- A tube hoop crosses a tracked mower behind its engine. This piece joins one leg of the hoop to the frame's side plate.
- Datum: the point where the leg's centre line ends. It lies 10 inboard of the plate's inner face and about 10 below the plate's upper edge.
- The leg is square tube, 20 × 20 with a 1.5 wall. It comes down and outward at 62 degrees to the horizontal.
- The plate is upright, 4 thick, and free for 42 below the datum. There a lift actuator's lead, 5 thick, runs along its inner face.
- The hoop's bar is 154 above the datum, and the centre lines of its two feet are 836 apart. People lean on it: allow 500 N forward or backward, shared by two legs.
- Outdoors; rain must not collect in the joint with the leg.
- 800 a year.

The leg arrives at a slant and the plate is upright, so the joint needs a short upright length that lies flat on the plate. I saw it from the leg's own 20 × 20 × 1.5 tube in S235. Both pieces then meet in equal outlines.

The direction changes by 28 degrees, so the upper end is mitred at half of that, 14 degrees. The joint closes all round and can be welded shut. The lower end is square and open, so water runs out.

Leaning puts 250 N on each leg, or 250 × 0.154 = 39 N m at the mitre. This bends the tube with about 65 MPa. A push on the middle of the bar also twists the foot, by at most 500 × 0.836 / 8 = 52 N m, as in a beam with fixed ends: about 51 MPa of shear. Together they equal about 110 MPa, under half of S235's yield point, so the tube takes it.

The centre line is 36 mm long. That gives a weld of about this length down each side of the tube, to turn the moment into the plate, and ends 6 mm above the actuator's lead. Deburr the lower end, since a slack lead could touch it.

The model, in build123d:

```python
"""Hoop foot. The origin is the datum; x points down along the plate, and y inboard."""

import math
from build123d import *

HOOP = (20, 20, 1.5)
HOOP_TURN = 62
HOOP_FOOT = 36


def polar(length, angle):
    return Vector(length * math.cos(math.radians(angle)), length * math.sin(math.radians(angle)))


section = HOOP
length = HOOP_FOOT
start = (90 - HOOP_TURN) / 2
end = 0

w, h, wall = section
with BuildPart() as tube:
    with BuildSketch(Plane.YZ.offset(-w)):
        RectangleRounded(w, h, 2 * wall)
        RectangleRounded(w - 2 * wall, h - 2 * wall, wall, mode=Mode.SUBTRACT)
    extrude(amount=length + 2 * w)
    split(bisect_by=Plane((0, 0, 0), z_dir=polar(1, -start)))
    split(bisect_by=Plane((length, 0, 0), z_dir=polar(-1, -end)))

result = tube.part
```
